A pilot's harness ends in eyes, where 45 mm webbing, 2 mm thick, is folded back on itself round a steel bar and sewn; this piece lies between the two plies and is sewn through with them. Each eye must hold 15 kN if a training tether catches a fall, and it gets wet, flexes and rubs against clothing. The harness has six such eyes, so sixty pieces are wanted a year.

The seam alone keeps the eye closed and bears about half its load, so this piece gives the thread a third layer to hold and sets how long the seam is.

I make it 68 mm long, one and a half times the webbing's width, which leaves room for a box of stitches with bar tacks across its ends. The width is the full 45 mm, so that the edges line up for the sewing machine and the plies lie flat over the whole seam.

Tape 1 mm thick is enough. With two plies of 2 mm the eye comes to 5 mm, which can still be sewn and bends with the strap. The tape is cut with a hot knife, which seals the ends against fraying when wet, and the corners are rounded by 2 mm so that they don't work out past the webbing.

The part in build123d (millimetres):

```python
"""Stitch liner."""

import math
from build123d import *

WEBBING = 45
LINER_T, STITCH_L = 1, 68  # an eye's two plies are box-stitched and bar-tacked through a liner, over one and a half widths
Z = Vector(0, 0, 1)


def run(points, aside=0.0, closed=False):
    """Lines and arcs through corners (x, y) or (x, y, radius), shifted to the left by aside."""
    spots = [Vector(*p[:2]) for p in points]
    marks = []
    for k, (here, given) in enumerate(zip(spots, points)):
        come = (here - spots[k - 1] if k or closed else spots[1] - here).normalized()
        go = (spots[(k + 1) % len(spots)] - here).normalized() if closed or k + 1 < len(spots) else come
        turn, radius = math.atan2(come.cross(go).Z, come.dot(go)), given[2] if len(given) > 2 else 0
        reach = radius * math.tan(abs(turn) / 2)
        middle = here + Z.cross(come + go).normalized() * (math.copysign(radius / math.cos(turn / 2) - radius, turn) + aside)
        marks.append((here - come * reach + Z.cross(come) * aside, middle, here + go * reach + Z.cross(go) * aside))
    edges = []
    for k, (a, b, c) in enumerate(marks):
        if (c - a).length > 1e-6:
            edges.append(Edge.make_three_point_arc(a, b, c))
        if (closed or k + 1 < len(marks)) and ((after := marks[(k + 1) % len(marks)][0]) - c).length > 1e-6:
            edges.append(Edge.make_line(c, after))
    return edges


def outline(points):
    """The face inside corners (x, y) or (x, y, radius)."""
    face = Face(Wire(run(points, closed=True)))
    return face if face.normal_at().Z > 0 else -face


def rounded(length, width, radius, x=0, y=0):
    return outline([(x + u * length / 2, y + v * width / 2, radius) for u, v in ((1, -1), (1, 1), (-1, 1), (-1, -1))])


face = rounded(WEBBING, STITCH_L, 2)
thickness = LINER_T
holes = ()
openings = ()

with BuildPart() as piece:
    with BuildSketch():
        add(face)
        for x, y, d, *_ in holes:
            with Locations((x, y)):
                Circle(d / 2, mode=Mode.SUBTRACT)
        if openings:
            add(list(openings), mode=Mode.SUBTRACT)
    extrude(amount=thickness)

result = piece.part
```
